The lower fin of a small aircraft comes off for transport and is also its rear foot. Two like rods, fixed in the fin, plug up into the tail. Design the rod.

- The rods stand 60 and 105 behind the leading edge of the fin's root. The seam at the root is 2 wide.
- The fin is 141 deep. At the aft rod, 48 below the root, it is only 10 thick.
- The tail has room for bores up to 65 above the fin's root; bores in both parts will be made to suit.
- A lock pin with a 3 mm tip passes through the aft rod from the side, 53 above the fin's root. The rod must be fixed at the right angle for it.
- The foot's pad, at the fin's lower end, reaches from 93 to 153 behind the leading edge of the fin's root.
- Landing can put the whole 130 N weight on the fin, and 20 N sideways at its lower end. The lock pin must not take the landing.
- 80 a year.

A landing on the rear end of the foot decides the rod. The 130 N then push up 48 mm behind the aft rod, and the front rod, which has no lock pin, cannot pull against them. That bends the rods with 6.2 N m, or 3.1 N m on each of two. Sideways, 20 N at 141 mm is 2.8 N m, or 1.4 N m on each. The two act at right angles and make 3.4 N m. A 6 mm rod has a section modulus of 21 mm³ and sees 161 MPa, and 5 MPa more from the push itself: a third of the yield strength of 7075-T6. An 8 mm rod would leave less than 1 mm of fin on each side where the fin is 10 mm thick.

It is drawn bar, faced and chamfered on a lathe to 110 mm: 48 mm in the fin and 62 mm standing out. The outer end rests on the floor of its bore, so landings go straight into the tail and not through the lock pin.

The cross hole is 3.3 mm, 53 mm out from the fin's root. A flat 1.5 mm deep and 4 mm long at the buried end meets a step in the fin's bore and turns the hole toward the pin while the glue sets. Both rods are made alike, so they cannot be mixed up.

The part in build123d (millimetres):

```python
"""Fin rod. z = 0 is the fin's root and z runs down into the fin, so the end in the tail is at z = -62; x points to the side that the lock pin comes from."""

from build123d import *

SLIDE = 0.3
STUD_FLAT = (1.5, 4)
FIN_ROD_D = 6
FIN_ROD_OUT = 62
FIN_ROD_IN = 48
FIN_LOCK_AT = 53
ALONG_X = Rot(0, 90, 0)
CUT = Mode.SUBTRACT


def block(x0, x1, y0, y1, z0, z1):
    return Solid.make_box(x1 - x0, y1 - y0, z1 - z0, Plane((x0, y0, z0)))


def half_outline(*points):
    """The half section (radius, z) of a round piece."""
    return Face(Wire.make_polygon([(r, 0, z) for r, z in points]))


def holes(places, d, depth, above=0, lead=0):
    """Holes that go down from each place, with a lead-in; above clears the way to them."""
    r = d / 2
    mouth = [(r, -lead), (r + lead, 0)] if lead else []
    tool = Solid.revolve(half_outline((0, -depth), (r, -depth), *mouth, (r + lead, above or 0.01), (0, above or 0.01)), 360, Axis.Z)
    add([place * tool for place in places], mode=CUT)


FIN_PIN = (10, 6, 28, 7, 4, 0.7, 6, 19, 3)
FIN_ROD = (FIN_ROD_D, FIN_ROD_OUT, FIN_ROD_IN, FIN_LOCK_AT, FIN_PIN[-1] + SLIDE)


def locking_rod(d, out, inside, lock, hole):
    # Bonded into a root, where its flat turns the cross hole toward the lock pin
    r = d / 2
    with BuildPart() as part:
        revolve(half_outline((0, -out), (r - 1, -out), (r, 1 - out), (r, inside - 1), (r - 1, inside), (0, inside)))
        add(block(r - STUD_FLAT[0], d, -r, r, inside - STUD_FLAT[1], inside), mode=CUT)
        holes([Pos(r, 0, -lock) * ALONG_X], hole, d + 1)
    return part.part


result = locking_rod(*FIN_ROD)
```
